This part hangs a gearmotor under the deck of a two-wheel robot, one on each side, from a single design; 6,000 a year. Take the gearbox axis at its front face as datum: the gearbox is 37 mm across, with six M3 threads on a 31 mm circle, the first level with the axis, and a boss 12 mm across centred 7 mm below. The deck's flat underside is 23.5 mm above the axis, with M3 holes 15 mm to either side, 10 and 34.5 mm behind the face; nothing may hang more than 26 mm below the axis, and the wheel brings 7 N upward 26.5 mm in front of the face and up to 0.54 N m of torque.

A flat face for the gearbox and a flat foot for the deck, square to each other, make a folded angle: DC01 sheet, laser-cut with its holes and bent once. It is symmetrical about the upright plane through the motor's axis, so it fits either side.

At 2 mm thick and 40 mm wide, the foot's outer hole row keeps 33.2 mm of steel. The wheel's 7 N acts 36.5 mm away, so it brings 256 / 22 = 12 MPa. The 0.54 N m pulls at one screw of that row and presses at the other, 30 mm apart, with 540 / 30 = 18 N each. At 10 mm behind the face, that bends each half of the foot with 180 N mm, which adds 180 / 11 = 16 MPa. Together they make 28 MPa, a fifth of the 140 MPa at which the softest DC01 yields, which leaves plenty for knocks.

The foot's lower face is 21.5 mm above the axis, 3 mm over the gearbox, so the motor can slide in after the foot is bolted up. The foot reaches 42 mm back, 7.5 mm past the centres of the last holes. The flange ends in a half round 22 mm below the axis, inside the limit. Its boss hole is 12.4 mm, and the six screw holes are countersunk to 5.6 mm so the heads lie flush. Black paint keeps rust off.

The model, in build123d:

```python
"""Motor bracket. In the gearmotor's frame: the flange lies on the gearbox face, the foot reaches back over the motor."""

from math import cos, radians, sin
from build123d import *

SHAFT_OFFSET = 7
FACE_PCD, FACE_SCREWS = 31, 6
BRACKET_T, BRACKET_W, BRACKET_RISE, BRACKET_DROP, BRACKET_FOOT, BRACKET_BEND_R, BRACKET_CORNER = 2, 40, 23.5, 22, 44, 1.5, 3
BOSS_HOLE_D, FOOT_HOLES, FOOT_HOLE_PITCH = 12.4, (10, 34.5), 30  # the foot's holes lie inward of the gearbox face
M3_CLEAR = 3.4
M3_SINK_D = 5.6


def polar(r, angle, about=(0, 0)):
    return about[0] + r * cos(radians(angle)), about[1] + r * sin(radians(angle))


def row(ways, pitch):
    return [(k - (ways - 1) / 2) * pitch for k in range(ways)]


FACE_PLACES = [polar(FACE_PCD / 2, k * 360 / FACE_SCREWS) for k in range(FACE_SCREWS)]
OUTPUT_AT = (0, -SHAFT_OFFSET)

foot_end, knee = BRACKET_T - BRACKET_FOOT, BRACKET_RISE - BRACKET_T
with BuildPart() as bracket:
    with BuildSketch(Plane.YZ) as angle:
        Polygon((-BRACKET_DROP, 0), (knee, 0), (knee, foot_end), (BRACKET_RISE, foot_end), (BRACKET_RISE, BRACKET_T), (-BRACKET_DROP, BRACKET_T), align=None)
        fillet(angle.vertices().sort_by_distance((knee, 0))[0], BRACKET_BEND_R)
        fillet(angle.vertices().sort_by_distance((BRACKET_RISE, BRACKET_T))[0], BRACKET_BEND_R + BRACKET_T)
    extrude(amount=BRACKET_W / 2, both=True)
    fillet(bracket.edges().filter_by(Axis.Y).group_by(Axis.Z)[0], BRACKET_CORNER)
    with BuildSketch():
        with Locations((0, BRACKET_W / 2 - BRACKET_DROP)):
            Rectangle(BRACKET_W, BRACKET_W / 2, align=(Align.CENTER, Align.MAX))
            Circle(BRACKET_W / 2, mode=Mode.SUBTRACT)
        with Locations(OUTPUT_AT):
            Circle(BOSS_HOLE_D / 2)
    extrude(amount=BRACKET_T, mode=Mode.SUBTRACT)
    with Locations(*[(x, y, BRACKET_T) for x, y in FACE_PLACES]):
        CounterSinkHole(M3_CLEAR / 2, M3_SINK_D / 2, BRACKET_T, 90)
    with Locations(*[Pos(x, BRACKET_RISE, -z) * Rot(X=-90) for x in row(2, FOOT_HOLE_PITCH) for z in FOOT_HOLES]):
        Hole(M3_CLEAR / 2, BRACKET_T)

result = bracket.part
```
